The head of a solvent bench is filled with nitrogen and closed by a thin front panel, 1,294 x 195 mm. This part is fixed behind the panel, stiffens it and holds its left end without any fastener.

- Datum: centre of the head's opening, on the panel's back face. The opening is 1,270 x 171 mm, in 1.5 mm sheet whose front lies 4 mm behind the datum.
- A sponge gasket 8 mm wide surrounds the opening. Squeezed from 6 to 4 mm, it pushes back at 25 kPa and must stay squeezed along its whole length.
- Two keepers, 417 mm to the right, hold the panel's top and bottom edges. With them off, the panel must come out by hand.
- A 420 mm earth lead runs from the right side wall, 696 mm from centre, to an M5 stud on this part.
- A lamp lies 120 mm behind the sheet.
- Room air, dilute solvent vapour; 40 a year.

The gasket's two long sides push with 2 x 8 x 0.025 = 0.4 N/mm, and the panel is held only at its left end and 1,052 mm further right. A flat sheet would bow away from the sponge. The liner is therefore a channel with flanges 50 mm deep, of 1.5 mm 304, bent, spot welded to the panel and powder coated with it. Its 86,000 mm⁴ keep the bow to about 0.4 mm, against 2 mm of squeeze.

At 169 mm high it enters the opening with 1 mm to spare above and below. At the left, the web and the first 5.6 mm of the flanges are cut away over 10 mm. What remains of the flanges hooks 8 mm behind the sheet, with 0.1 mm of play. The right end stops 12 mm short of the opening's edge, so the panel can move right and unhook.

A 5 mm hole, 380 mm right of centre, takes the pressed-in earth stud. There the lead has about 100 mm of slack for handling the panel.

The part in CadQuery (millimetres):

```python
"""Panel liner."""

import cadquery as cq

SHEET = 1.5
BEND_R = 2
GASKET_SET = 4
PANEL = (1294, 195)
PANEL_LAP = 12
LINER_DEPTH = 50
HOOK = 10
HATCH = (PANEL[0] - 2 * PANEL_LAP, PANEL[1] - 2 * PANEL_LAP)
LINER_BOND_X = 380


def block(length, width, height, radius):
    """A block that stands on the flanges' free edges, rounded along its top."""
    return (
        cq.Workplane("XY", origin=(-HOOK, 0, -LINER_DEPTH))
        .box(length, width, height, centered=(True, True, False))
        .edges("|X and >Z")
        .fillet(radius)
    )


# Stiffens the panel; at the left its flanges hook behind the head's face
y = HATCH[1] / 2 - 1
length = HATCH[0] - 4
liner = block(length, 2 * y, LINER_DEPTH, BEND_R + SHEET).cut(
    block(length, 2 * (y - SHEET), LINER_DEPTH - SHEET, BEND_R)
)

notch_depth = GASKET_SET + SHEET + 0.1
notch = cq.Workplane("XY", origin=(-HATCH[0] / 2 - HOOK + 2, 0, -notch_depth)).box(
    2 * HOOK, HATCH[1], notch_depth, centered=(True, True, False)
)

result = (
    liner.cut(notch)
    .faces(">Z")
    .workplane(origin=(LINER_BOND_X, 0, 0))
    .hole(5)
)
```
